The thumb moves a reel's drag lever by this knob, often wet, with about 30 N and at worst 100 N. It also clamps the lever to a head beneath it. The lever is 3 mm thick, with a 4.3 mm hole and a round end 19 mm across on the same axis; the head below has an M4 x 0.5 thread, 6.8 mm deep. Two other holes in the lever must be closed from above: one of 4.7 mm, centred 6.5 mm from the axis, where a small spring pushes up with about 3 N, and one of 3.2 mm for a dowel, 5.8 mm out on the opposite side. Salt spray reaches it all the time. Yearly need: 4,000.

One turned piece can be grip, screw and lid. I choose 303 bar, polished: it cuts well and gives the stud strength. Salt pits it sooner than 316, so it needs rinsing with fresh water.

The body is 19 mm across like the lever's end. Its flat underside reaches 9.1 mm from the axis, past the spring's hole, which ends at 8.85 mm, and past the dowel's at 7.4 mm. So the spring has a seat and the dowel can't climb out.

The stud goes through the lever and 6 mm into the head, short of the thread's end, so the knob clamps before it bottoms. The thumb that pushes the knob can also unscrew it, so the stud is set with thread locker. A neck of 3.3 mm under the body lets the thread run out inside the lever.

The lower 4.7 mm of the side is knurled for a wet thumb. Above it the body steps in to 17.8 mm with a rounded edge, and the whole knob stands 7.1 mm above the lever.

The model, in FreeCAD:

```python
"""Lever knob, drawn about its own axis z, which points up; z = 0 lies 34.3 mm below the lever's underside."""

import math

import FreeCAD as App
import Part
from FreeCAD import Vector

BOSS_TOP = 34.3
LEVER_Z = (BOSS_TOP, BOSS_TOP + 3)
HEAD_D = 19
KNURL_TOP = 42
KNURL_LINES = 75
CHAMFER = 0.4

AXIS = Vector(0, 0, 1)

side = Part.makePolygon([
    Vector(0, 0, 28.3),
    Vector(2 - CHAMFER, 0, 28.3),
    Vector(2, 0, 28.3 + CHAMFER),
    Vector(2, 0, LEVER_Z[1] - 1.5),
    Vector(1.65, 0, LEVER_Z[1] - 1.5),
    Vector(1.65, 0, LEVER_Z[1]),
    Vector(HEAD_D / 2 - CHAMFER, 0, LEVER_Z[1]),
    Vector(HEAD_D / 2, 0, LEVER_Z[1] + CHAMFER),
    Vector(HEAD_D / 2, 0, KNURL_TOP - CHAMFER),
    Vector(HEAD_D / 2 - CHAMFER, 0, KNURL_TOP),
    Vector(8.9, 0, KNURL_TOP),
    Vector(8.9, 0, 44 - 1.2),
])
rounding = Part.Arc(
    Vector(8.9, 0, 44 - 1.2),
    Vector(8.9 - 1.2 + 1.2 * math.sqrt(0.5), 0, 44 - 1.2 + 1.2 * math.sqrt(0.5)),
    Vector(8.9 - 1.2, 0, 44),
).toShape()
top = Part.makePolygon([
    Vector(8.9 - 1.2, 0, 44),
    Vector(7.2, 0, 44),
    Vector(7.2, 0, 44.4),
    Vector(0, 0, 44.4),
    Vector(0, 0, 28.3),
])
profile = Part.Face(Part.Wire(side.Edges + [rounding] + top.Edges))
knob = profile.revolve(Vector(0, 0, 0), AXIS, 360)

# the crossed knurl is drawn straight
r = 0.25 * math.sqrt(2) / 2
groove = Part.Face(Part.makePolygon([
    Vector(HEAD_D / 2 + r, 0, LEVER_Z[1]),
    Vector(HEAD_D / 2, r, LEVER_Z[1]),
    Vector(HEAD_D / 2 - r, 0, LEVER_Z[1]),
    Vector(HEAD_D / 2, -r, LEVER_Z[1]),
    Vector(HEAD_D / 2 + r, 0, LEVER_Z[1]),
])).extrude(Vector(0, 0, KNURL_TOP - LEVER_Z[1]))
knurl = [groove.rotated(Vector(0, 0, 0), AXIS, 360 * i / KNURL_LINES) for i in range(KNURL_LINES)]

result = knob.cut(knurl)
Part.show(result)
```
